Each end of a gantry's bridge rides on a carriage. The part sits between that carriage and the upright that holds the bridge.

- Datum: the centre of the carriage's top, which is 96 mm wide and 110 mm long in the direction of travel; y points to the rear.
- The carriage has M5 threads, 13 mm deep, 36 mm to either side and 46 mm to front and rear.
- The upright is 96 mm wide and 10 mm thick and stands from y = 30 to 40. Its lower edge has M5 threads, 13 mm deep, 22 mm either side of the middle.
- The bridge tips the upright forward with up to 22 N m when it brakes, and presses down with 150 N.
- The part must lie flat on the carriage.
- 120 a year, indoors.

Screws come from both sides here, and the lower set may not stand proud against the carriage. The plate is 10 mm thick, so an M5 head can sink 5.5 mm and still have 4.5 mm of metal under it. M5 x 16 screws then reach 11.5 mm into the 13 mm threads.

Four counterbores from above hold the plate to the carriage. Two from below pull the upright down, so the upright is fitted on the bench first.

Those two are the hard-worked ones. The upright tips over its front edge, 5 mm from the screws: 22 N m / 5 mm = 4.4 kN, or 2.2 kN each, which a properly tightened M5 holds.

The outline follows the carriage, 96 x 110 mm, with 2 mm corners. It is milled in 6061-T6 from both sides and anodised black.

The model, in CadQuery:

```python
"""Bridge plate."""

import cadquery as cq

CARRIAGE_L = 110
CARRIAGE_W = 96
TABLE_X, TABLE_Y = 46, 36  # the carriage's four M5 holes
PLATE_T = 10
SUNK = 5.5
UPRIGHT_BACK = 30
UPRIGHT_PITCH = 44
CLEAR = {3: 3.4, 4: 4.5, 5: 5.5, 6: 6.6, 8: 9}  # ISO 273
CAP_HEAD = {3: (5.5, 2.5), 4: (7, 3), 5: (8.5, 4), 6: (10, 5), 8: (13, 6)}  # ISO 4762: diameter, key


def centred(size, middle=0):
    return middle - size / 2, middle + size / 2


part = (
    cq.Workplane("XY")
    .box(CARRIAGE_W, CARRIAGE_L, PLATE_T, centered=(True, True, False))
    .edges("|Z")
    .fillet(2)
    # carriage screws, heads sunk in the top
    .copyWorkplane(cq.Workplane("XY", origin=(0, 0, PLATE_T)))
    .rarray(2 * TABLE_Y, 2 * TABLE_X, 2, 2)
    .cboreHole(CLEAR[5], CAP_HEAD[5][0] + 0.5, SUNK)
    # upright screws, heads sunk in the underside; local x runs along Y
    .copyWorkplane(cq.Workplane("YX"))
    .pushPoints([(UPRIGHT_BACK + PLATE_T / 2, x) for x in centred(UPRIGHT_PITCH)])
    .cboreHole(CLEAR[5], CAP_HEAD[5][0] + 0.5, SUNK)
)

result = part
```
